A small camera looks out of the nose of a toy drone. One piece must hold it in the shell and frame its lens. Datum: the camera's axis, with z = 0 at the shell's outer face and +z looking out.

- The shell has a conical hole, 16.9 mm across at z = 0, that narrows inward at 18° to the axis. The shell's wall is ABS, 1.2 mm thick.
- The camera has a barrel 10.4 mm across and 3.2 mm long, in front of a square body of 9.2 mm. It is inserted from behind.
- The lens must lie behind the outer face, safe from a table top.
- A bump on the nose can push inward with 10 N.
- Nothing may shade the view.
- Needed: 100,000 a year.

The cone does the work: a push of 10 N seats the bezel harder instead of driving it in. Its flange is 16.8 mm across, which leaves 0.05 mm all round for adhesive, and 1.2 mm deep like the wall.

Behind it a tube with a 10.46 mm bore runs back to z = -3.8. The barrel slides in with 0.03 mm a side, which keeps it straight, and the corners of the square body, 6.5 mm from the axis, stop on the tube's end. The barrel's front then lies 0.6 mm behind the face. Nothing in the shape keeps the camera from sliding back, so the barrel is glued into the bore: over 3 mm of length they share 98 mm², and a push of 10 N on the camera puts only 0.1 MPa on the adhesive. The front is dished by 0.8 mm toward the bore, so it opens outward and stays out of the picture. I mould it in ABS, like the shell, for a bond with the same adhesive on both sides. It parts at the rim and needs no slide.

The model, in FreeCAD:

```python
"""Lens bezel."""

import math
import FreeCAD as App
import Part
from FreeCAD import Vector

WALL = 1.2
BEZEL_D = 16.8
BEZEL_DISH = 0.8
BEZEL_L = 4.2
BEZEL_CONE = 18
BARREL_D = 10.4


def slope(degrees):
    return math.tan(math.radians(degrees))


def turned(*profile):
    """A solid of revolution about Z through (radius, z) corners."""
    points = [Vector(r, 0, z) for r, z in profile]
    section = Part.Face(Part.makePolygon(points + points[:1]))
    return section.revolve(Vector(0, 0, 0), Vector(0, 0, 1), 360)


r, bore = BEZEL_D / 2, BARREL_D / 2 + 0.03
back = r - WALL * slope(BEZEL_CONE)
bezel = turned(
    (bore, -BEZEL_DISH),
    (bore + 0.4, -BEZEL_DISH),
    (r - 0.7, 0),
    (r, 0),
    (back, -WALL),
    (bore + 1.1, -BEZEL_DISH - 1.1),
    (bore + 1, -BEZEL_L + 0.4),
    (bore, -BEZEL_L + 0.4),
)

result = bezel
Part.show(result)
```
